We need the base that joins hand and handle of a children's grabber. Datum: centre of the nose, top face; x runs rearward, y across.

- Two palm plates stand on top at y = ±22.35. Their tabs are 28 mm long, centred at x = 18.5.
- A thumb bracket enters from below at y = 0, with a 24 mm tab centred at x = 21.
- Two grip plates at y = ±8.5 have tabs from x = 95 to 107. A 5 mm toe hooks forward, 4 mm below the top face. They drop in, then slide forward.
- All these plates are 4 mm birch plywood, glued in.
- A 4 mm thick lug at y = 0 must stop with its front face at x = 67.75 and its rear face at x = 94.25, taking 185 N.
- A thumb plate at y = -6.9 to -2.9 swings 2 mm behind the nose.

Stay within 70 mm of width and ahead of x = 125. Indoor use, 500 a year, no tooling money.

The toes set the thickness: they hook 4 mm below the top face, so this is a 4 mm plate. Birch plywood glues well to its neighbours. Laser cutting needs no tool and leaves the slots with square ends.

The tab slots for palm and bracket are 0.05 mm shorter than the tabs and 0.05 mm wider than the sheet, so the plates stand while the glue sets. The grip slots run from x = 95 to 112.25, which lets the toe drop through before it slides forward.

The stop slot is 26.5 mm long and 4.8 mm wide, with 0.4 mm beside the lug on each side. At full depth the lug bears on 4 × 4 mm: 185 / 16 = 12 MPa.

The palm end is 58 mm wide and leaves 4.6 mm of wood outside the palm slots. Behind x = 38 the plate narrows to 42 mm at the tail to save weight. A bay in the nose, 18 mm wide and 4 mm deep, clears the thumb by 2 mm.

CAD program (CadQuery, mm):

```python
"""Spine. z = 0 is its underside here; the top face, the brief's datum, is at z = 4."""

import math
import cadquery as cq

SHEET = 4  # birch plywood, picked at 3.8 to 4.1
SIDE_PLAY = 0.25  # between two layers of the handle
TAB_PLAY = 0.05  # glue line across a slot, which is cut to the measured sheet of each batch
TAB_GRIP = 0.05  # a tab is this much longer than its slot: pushed home, it stands fast while its glue sets
CROSS_PIN_LENGTH = 31
COLLAR_LENGTH = 5
FLANGE_THICK = 0.7
COLLAR_PLAY = (COLLAR_LENGTH - FLANGE_THICK - SHEET) / 2  # at each face of a hand plate that turns on a flanged collar
HANDLE_STEP, HAND_STEP = SHEET + SIDE_PLAY, SHEET + FLANGE_THICK + COLLAR_PLAY
GRIP_LAYER = 2 * HANDLE_STEP
ROCKER_LAYER = (CROSS_PIN_LENGTH + SHEET) / 2
PALM_LAYER = ROCKER_LAYER + HAND_STEP
SPINE_LENGTH, SPINE_PALM_LENGTH = 119, 38
SPINE_PALM_WIDTH, SPINE_TAIL_WIDTH, SPINE_HIP_R, SPINE_WAIST_R = 58, 42, 15, 300
NOSE_R, TAIL_R = 1, 2
NOSE_BAY_WIDTH, NOSE_BAY_DEPTH, NOSE_BAY_R = 18, 4, 2  # the thumb base swings into it
PALM_TAB_X, PALM_TAB_LENGTH = 18.5, 28
BRACKET_TAB_X, BRACKET_TAB_LENGTH = 21, 24
GRIP_TAB_START, GRIP_TAB_END, GRIP_TOE = 95, 107, 5
GRIP_SLOT_LENGTH = GRIP_TAB_END - GRIP_TAB_START + GRIP_TOE + SIDE_PLAY
GRIP_SLOT_X = GRIP_TAB_START + GRIP_SLOT_LENGTH / 2
STOP_SLOT_X, STOP_SLOT_LENGTH, STOP_SLOT_WIDTH = 81, 26.5, 4.8


def meet(a, radius_a, b, radius_b):
    """Where two circles cross, left of the line from a to b."""
    span = (b - a).Length
    angle = math.acos((radius_a**2 + span**2 - radius_b**2) / (2 * radius_a * span))
    angle += math.atan2(b.y - a.y, b.x - a.x)
    return a + cq.Vector(math.cos(angle), math.sin(angle)) * radius_a


# the hollow waist touches the round hip and the round tail corner
hip = cq.Vector(SPINE_PALM_LENGTH, SPINE_PALM_WIDTH / 2 - SPINE_HIP_R)
tail = cq.Vector(SPINE_LENGTH - TAIL_R, SPINE_TAIL_WIDTH / 2 - TAIL_R)
waist = meet(hip, SPINE_WAIST_R + SPINE_HIP_R, tail, SPINE_WAIST_R + TAIL_R)
waist_start = hip + (waist - hip).normalized() * SPINE_HIP_R
waist_end = tail + (waist - tail).normalized() * TAIL_R

half_palm, half_bay = SPINE_PALM_WIDTH / 2, NOSE_BAY_WIDTH / 2

spine = (
    cq.Workplane("XY")
    .moveTo(NOSE_BAY_DEPTH, 0)
    .lineTo(NOSE_BAY_DEPTH, half_bay - NOSE_BAY_R)  # bay
    .tangentArcPoint((NOSE_BAY_DEPTH - NOSE_BAY_R, half_bay), relative=False)
    .lineTo(NOSE_R, half_bay)
    .tangentArcPoint((0, half_bay + NOSE_R), relative=False)
    .lineTo(0, half_palm - NOSE_R)  # nose
    .tangentArcPoint((NOSE_R, half_palm), relative=False)
    .lineTo(SPINE_PALM_LENGTH, half_palm)
    .tangentArcPoint((waist_start.x, waist_start.y), relative=False)
    .tangentArcPoint((waist_end.x, waist_end.y), relative=False)
    .tangentArcPoint((SPINE_LENGTH, tail.y), relative=False)  # tail
    .lineTo(SPINE_LENGTH, 0)
    .mirrorX()
    .extrude(SHEET)
)

slots = (
    cq.Workplane("XY")
    .pushPoints([(PALM_TAB_X, -PALM_LAYER), (PALM_TAB_X, PALM_LAYER)])
    .rect(PALM_TAB_LENGTH - TAB_GRIP, SHEET + TAB_PLAY)
    .pushPoints([(BRACKET_TAB_X, 0)])
    .rect(BRACKET_TAB_LENGTH - TAB_GRIP, SHEET + TAB_PLAY)
    .pushPoints([(GRIP_SLOT_X, -GRIP_LAYER), (GRIP_SLOT_X, GRIP_LAYER)])
    .rect(GRIP_SLOT_LENGTH, SHEET + TAB_PLAY)
    .pushPoints([(STOP_SLOT_X, 0)])
    .rect(STOP_SLOT_LENGTH, STOP_SLOT_WIDTH)
    .extrude(SHEET)
)

result = spine.cut(slots)
```
